Job: the sacrificial element in a robot's shoulder stop. Two per robot, 3,000 a year.

It stands on a flat cast lug with an M10 thread in the middle; the socket screw's head is 10 mm high. On its far end sits a steel cap, 50 mm across, with a 42.06 mm spigot that is pressed in 4 mm deep. From lug to cap is 54 mm. A rubber pad on the cap takes the everyday touches.

The drive can lean on the stop with 24 kN m at 296 mm radius, so 81 kN, and that must leave no mark. If the arm arrives at full speed with full load, 6.8 kJ have to disappear within 34 mm. The element is thrown away afterwards. Indoors, oil mist.

It must stay elastic at 81 kN, yet give way steadily at 6.8 kJ / 34 mm = 200 kN or more. A short tube of ductile mild steel does both, because it folds instead of cracking.

The spigot sets the bore at 42 mm. With 52 mm outside, the 5 mm wall has 738 mm² of section: 110 MPa under the drive's push, well below the 235 MPa yield. By handbook sums it folds at about 205 kN, so 33 mm take the energy.

A 6 mm floor with an 11 mm hole holds it to the lug. From the screw's head to the cap's spigot 34 mm stay open, only just enough, so a drop test must confirm the folding force. Turned from bar in one piece, it has no weld to split, and paint keeps off rust.

The model, in CadQuery:

```python
"""A2 crush tube."""

import cadquery as cq

CLEAR = {3: 3.4, 4: 4.5, 5: 5.5, 6: 6.6, 8: 9, 10: 11, 12: 13.5, 16: 17.5, 20: 22, 24: 25}

EDGE = 0.5
CRUSH = dict(A1=(52, 78), A2=(52, 54), A3=(48, 38))
CRUSH_BORE = 42
CRUSH_FLOOR = 6

d, length = CRUSH["A2"]

# The tube, bored down to its floor, with a screw hole through the floor
piece = (
    cq.Workplane("XY")
    .circle(d / 2)
    .extrude(length)
    .faces(">Z")
    .workplane()
    .cboreHole(CLEAR[10], CRUSH_BORE, length - CRUSH_FLOOR)
)

# Square outer corners broken: both ends, then the screw hole at the floor
piece = piece.faces("<Z or >Z").edges().chamfer(EDGE)
piece = (
    piece.faces("|Z")
    .faces(">Z[1]")
    .edges(cq.selectors.RadiusNthSelector(0))
    .chamfer(EDGE)
)

result = piece
```
